Top half of the housing of a mains-powered laboratory shaker; 1,500 a year. Datum: x from the middle, y from the front, z from the bench.

- Lower shell: 249 x 325 mm outside. Seam at z 39 in front, rising to 98 at y 200, then level. Its tongue stands 2.5 mm up, 1.75 mm in from the outside.
- 4.2 mm tapping screws come from below at (±57, 10), seat z 48, and (±108, 309), seat z 106.
- A hot neck, 126 x 118 mm, orbits at 1 mm radius about (0, 190.5). Its eaves' underside is at z 130.5; a skirt round them reaches down to z 129.
- Places on a 35° slope rising from y 0, z 67, as (x, distance up): control face, 217 x 68 x 1.5 mm, flush, (0, 47.5); display, 74 x 39 mm, (-64, 46); touch keys (4, 46 ± 13) and (4 ± 13, 46); knob shaft (75.5, 47.5).
- Circuit board 14.5 mm below the face's surface, screwed at (-106, 19), (-106, 70), (30, 19), (30, 70), (98, 47.5).
- Finger push 5 N; spilt water; 70% ethanol.

The shell encloses mains parts and has a slope, a raised opening and many fixings, so I mould it in flame-retardant PC-ABS, with 3 mm walls and 0.6° of draft for a straight vertical draw.

The deck lies at z 125, 4 mm under the skirt. Its opening is 130 x 122 mm, which leaves 1 mm round the neck at the end of its orbit. A 4.5 mm lip keeps a puddle out and stops 1 mm under the eaves. Two ribs stiffen the deck beside the opening.

The rim is rebated 2.8 mm high for the tongue. Screw bosses hang from the roof with moulded pilots.

The board's five bosses are the difficulty, because they meet it at 35° to the draw. I stand them upright and cut their ends on the slant, so they release. Their 2.4 mm pilots must be square to the board, so these are drilled afterwards. The recess for the face has its upper wall along the draw for the same reason.

CAD program (CadQuery, mm):

```python
"""Upper shell."""

from math import cos, radians, sin, tan
import cadquery as cq


def pair(x, *rest):
    return [(-x, *rest), (x, *rest)]


WIDTH, DEPTH, WALL, EDGE_R, DRAFT = 249, 325, 3, 2.5, 0.6
Z_NOSE = 67
Z_DECK = 125
SLOPE = 35
SEAM_FRONT, SEAM_REAR, SEAM_KNEE, TONGUE = 39, 98, 200, 2.5
FRONT_SCREWS, Z_POST = pair(57, 10), 48
REAR_SCREWS, Z_TOWER = pair(108, 309), 106
LIP_H, LIP_T, LIP_GAP, LIP_DROP = 4.5, 1.75, 1, 4  # higher than a puddle stands
PANEL = cq.Plane((0, 0, Z_NOSE), (1, 0, 0), (0, -sin(radians(SLOPE)), cos(radians(SLOPE))))
FACE_W, FACE_H, FACE_T, FACE_BEVEL, FACE_PLAY, FACE_AT = 217, 68, 1.5, 0.9, (1.2, 0.6), (0, 47.5)
WINDOW_W = 70
WINDOW_H = 35
WINDOW_AT = (-64, 46)
KEY_PITCH = 13
KEY_AT = (4, 46)
KEYS = [(KEY_AT[0] + KEY_PITCH * u, KEY_AT[1] + KEY_PITCH * v) for u, v in ((0, 1), (-1, 0), (1, 0), (0, -1))]
KNOB_AT = (75.5, 47.5)
BOSSES, BOSS_D, BOSS_L, PILOT_D = [(-106, 19), (-106, 70), (30, 19), (30, 70), (98, FACE_AT[1])], 6, 10, 2.4
BOARD_LEVEL = -FACE_T - WALL - BOSS_L
PLATFORM_Y, THROW = 191.5, 1
ORBIT_Y = PLATFORM_Y - THROW
CARRIER_W = 126
CARRIER_D = 118


def pad(w, d, r, z0, z1, angle=1):
    """A rounded block, w x d at z0, that narrows toward z1 by the draft angle."""
    outline = cq.Sketch().rect(w, d).vertices().fillet(r)
    plane = cq.Plane((0, 0, z0), (1, 0, 0), (0, 0, z1 - z0))
    return cq.Workplane(plane).placeSketch(outline).extrude(abs(z1 - z0), taper=angle)


def peg(d, z0, z1, angle=0.0):
    """A boss or core pin, d across at z0, that narrows toward z1 by the draft angle."""
    tip = d / 2 - abs(z1 - z0) * tan(radians(angle))
    return (
        cq.Workplane("XZ")
        .polyline([(0, z0), (d / 2, z0), (tip, z1), (0, z1)])
        .close()
        .revolve(360, (0, 0, 0), (0, 1, 0))
    )


def walls(inset, z1):
    """The housing's four walls, drafted upward, away from the seam."""
    z0 = SEAM_FRONT - 10
    front, rear = ((z - z0) * tan(radians(DRAFT)) - inset for z in (SEAM_FRONT, SEAM_REAR))
    half = WIDTH / 2 + 0.12
    return (
        cq.Workplane("XY", origin=(0, 0, z0))
        .polyline([*pair(half + front, -front), *pair(half + rear, DEPTH + rear)[::-1]])
        .close()
        .extrude(z1 - z0, taper=DRAFT)
    )


def above_panel(offset=0.0):
    """All that lies above the panel plane, or above a plane parallel to it."""
    return cq.Workplane(PANEL).workplane(offset=offset).rect(900, 900).extrude(200)


def below_seam(lift=0.0):
    seam = [(-80, SEAM_FRONT), (WALL, SEAM_FRONT), (SEAM_KNEE, SEAM_REAR), (DEPTH + 80, SEAM_REAR)]
    return (
        cq.Workplane("YZ")
        .polyline([(-80, -60), (DEPTH + 80, -60), *[(y, z + lift) for y, z in seam[::-1]]])
        .close()
        .extrude(WIDTH, both=True)
    )


def rebate():
    """What the upper shell's rim gives up for the lower shell's tongue."""
    return walls(WALL / 2, Z_DECK).intersect(below_seam(TONGUE + 0.3))


def board_boss():
    """A boss for the panel board, about the middle of its slanted end; it stands in the line of draw."""
    lean = radians(SLOPE)
    post = pad(BOSS_D, BOSS_D + BOSS_L * sin(lean), 2.5, -BOSS_D / 2, (BOSS_L + 2.5) / cos(lean), -DRAFT)
    keep = (
        cq.Workplane(cq.Plane((0, 0, 0), (1, 0, 0), PANEL.zDir))
        .center(0, -BOSS_D / 2)
        .box(40, 40, 40, centered=(True, False, False))
    )
    return post.translate((0, -BOSS_L * sin(lean) / 2, 0)).intersect(keep)


def deck_opening(grow, z0, z1, angle):
    room = THROW + LIP_GAP + grow
    return pad(CARRIER_W + 2 * room, CARRIER_D + 2 * room, 5 + room, z0, z1, angle).translate((0, ORBIT_Y, 0))


def upper_room():
    """The inside of the upper shell, with its panel floor, screw bosses and ribs"""
    room = walls(WALL, Z_DECK - WALL).cut(above_panel(-WALL)).edges("not <Z").fillet(1)
    floor = pad(FACE_W + 8, FACE_H + 8, 4, 0.5 - WALL, -WALL - FACE_T, 45)
    room = room.cut(cq.Workplane(obj=floor.val().moved(PANEL.location * cq.Location((*FACE_AT, 0)))))
    for places, z, deep in ((FRONT_SCREWS, Z_POST, 22.5), (REAR_SCREWS, Z_TOWER, 16)):
        for x, y in places:
            room = room.cut(peg(8.2, z, Z_DECK, -DRAFT).translate((x, y, 0)))
            room = room.union(peg(3.45, z - 1, z + deep, 0.5).translate((x, y, 0)))
    boss = board_boss()
    for at in BOSSES:
        room = room.cut(boss.translate(PANEL.toWorldCoords((*at, BOARD_LEVEL))))
    # what passes the lip drips off this edge, and doesn't creep along under the deck
    room = room.cut(deck_opening(LIP_T, Z_DECK, Z_DECK - WALL - LIP_DROP, DRAFT))
    for x, y in pair(85, PLATFORM_Y):
        room = room.cut(pad(1.6, 200, 0.5, Z_DECK - WALL - 8, Z_DECK, -DRAFT).translate((x, y, 0)))
    return room.union(rebate())


def upper_moulding():
    def middle(at):
        return PANEL.toWorldCoords((*at, -FACE_T - WALL / 2))

    body = walls(0, Z_DECK).cut(above_panel()).edges("not <Z").fillet(EDGE_R)
    body = body.cut(below_seam())
    # deck opening and its spill lip
    body = body.union(deck_opening(LIP_T, Z_DECK, Z_DECK + LIP_H, DRAFT))
    body = body.cut(deck_opening(0, Z_DECK - WALL - LIP_DROP - 1, Z_DECK + LIP_H + 1, -DRAFT))
    body = body.cut(upper_room())

    recess = (
        cq.Workplane(PANEL)
        .workplane(offset=-FACE_T)
        .center(0, FACE_AT[1] - FACE_BEVEL / 2)
        .rect(FACE_W + FACE_PLAY[0], FACE_H + FACE_PLAY[1] - FACE_BEVEL)
    )
    upright = cq.Solid.extrudeLinear(cq.Face.makeFromWires(recess.val()), cq.Vector(0, 0, 5))
    body = body.cut(recess.extrude(5)).cut(cq.Workplane(obj=upright))

    window = pad(WINDOW_W + 6, (WINDOW_H + 8) * cos(radians(SLOPE)), 1, -15, 15, -1)
    body = body.cut(window.translate(middle(WINDOW_AT)))
    for at in (*KEYS, KNOB_AT):
        body = body.cut(peg(11.5, -7, 7, -1).translate(middle(at)))
    return body


# drilled from inside
pilots = (
    cq.Workplane(PANEL)
    .workplane(offset=BOARD_LEVEL)
    .pushPoints(BOSSES)
    .circle(PILOT_D / 2)
    .extrude(BOSS_L - 0.5)
)

result = upper_moulding().cut(pilots)
```
